Side wall for a small open-ended box that holds two air cylinders, one above the other. Two per box, 120 a year.

The box's floor and roof are plates 70 mm long, and the gap between them is 68 mm. Each is fixed to the wall by two M4 screws, 40 mm apart and centred along the 70 mm. Take this screw line as datum. The plates' edge is 5 mm outside it. On the inside, the heads of the floor's own mounting screws begin 9.25 mm away.

The upper cylinder's axis is 54.5 mm above the floor plate. It pushes back on the roof, along the box, with up to 280 N, and the two walls share that. The roof comes off for service. The box rides on a moving table in a dry workshop.

The wall must keep the roof from racking lengthwise, so I make it a full panel, 70 mm long and 68 mm high. Each wall takes 140 N at 54.5 mm, a moment of 7.6 N m. Over the 40 mm screw spacing that is about 190 N per screw, small for M4.

Thickness is 10 mm, centred on the screw line. The outside is then flush with the plates' edges, the inside stays 4.25 mm clear of the mounting screws' heads, and each M4 thread has 3 mm of metal on both sides.

The threads are 12 mm deep in the upper and lower edges, because the roof is unscrewed for service and aluminium threads last longer with more engagement. The wall is symmetrical, so it fits either side and either way up. It is milled from 6061 flat bar and tapped in both edges.

The model, in CadQuery:

```python
"""Clamp wall."""

import cadquery as cq

SIDES = (-1, 1)


def grid(a, b):
    """The four corners of a centred a x b hole pattern."""
    return [(i * a / 2, j * b / 2) for i in SIDES for j in SIDES]


PITCH = {2: 0.4, 3: 0.5, 4: 0.7, 5: 0.8, 8: 1.25, 12: 1.75}
CLAMP_W = 70
CLAMP_D = 108
CLAMP_H = 88
CLAMP_T = 10
CLAMP_HOLES = grid(40, CLAMP_D - CLAMP_T)


def tap(wall, face, mouths, m, depth):
    return (
        wall.faces(face)
        .workplane(origin=(0, 0, 0))
        .pushPoints(mouths)
        .hole(m, depth)
        .pushPoints(mouths)
        .hole(round(m - PITCH[m], 1), depth + 2 * PITCH[m])
    )


def make_clamp_wall():
    height = CLAMP_H - 2 * CLAMP_T
    wall = cq.Workplane("XY").box(CLAMP_W, CLAMP_T, height)
    for face in ("<Z", ">Z"):
        wall = tap(wall, face, [(x, 0) for x, _ in CLAMP_HOLES[::2]], 4, 12)
    return wall


result = make_clamp_wall()
```
